- Joins the left and right lift levers of a table, so that both sides rise together although the cylinders share one valve.
- Four lever plates, 12 mm thick, are fixed to it. From the vehicle's middle they lie at 306 to 318 mm and 340 to 352 mm on each side. Their holes are cut to suit.
- An offset load twists it with 0.7 kN m between the inner plates.
- At an arm of 310 mm, the two sides may differ by 2 mm at most.
- The ends must be closed, with nothing beyond the outer plates' faces.
- A link swings close by: keep within 39 mm of the axis.
- Yearly need: 24.

Stiffness decides this part, not strength. A round tube is the best section for twist and needs only two square saw cuts, so I take S355 tube of 60 mm with a 10 mm wall.

Over the 612 mm between the inner plates, 0.7 kN m turns it by 5.3 mrad. At 310 mm that is 1.6 mm, inside the 2 mm allowed. A 5 mm wall would give 2.5 mm. The shear stress is only about 20 MPa.

The tube runs through all four plates, so each is welded right round it. It is 696 mm long and stops 4 mm short of each outer face. That leaves a recess for a 4 mm disc, which closes the end and can be dressed flush.

CAD program (CadQuery, mm):

```python
"""Lever tube."""

import cadquery as cq

PLATE_T = 12
LIFT_X = 329
TUBE_D = 60
TUBE_WALL = 10
CAP_T = 4
FORK_GAP = 22
FORK_HALF = FORK_GAP / 2 + PLATE_T
TUBE_HALF = LIFT_X + FORK_HALF - CAP_T

result = (
    cq.Workplane("YZ")
    .circle(TUBE_D / 2)
    .circle(TUBE_D / 2 - TUBE_WALL)
    .extrude(TUBE_HALF, both=True)
)
```
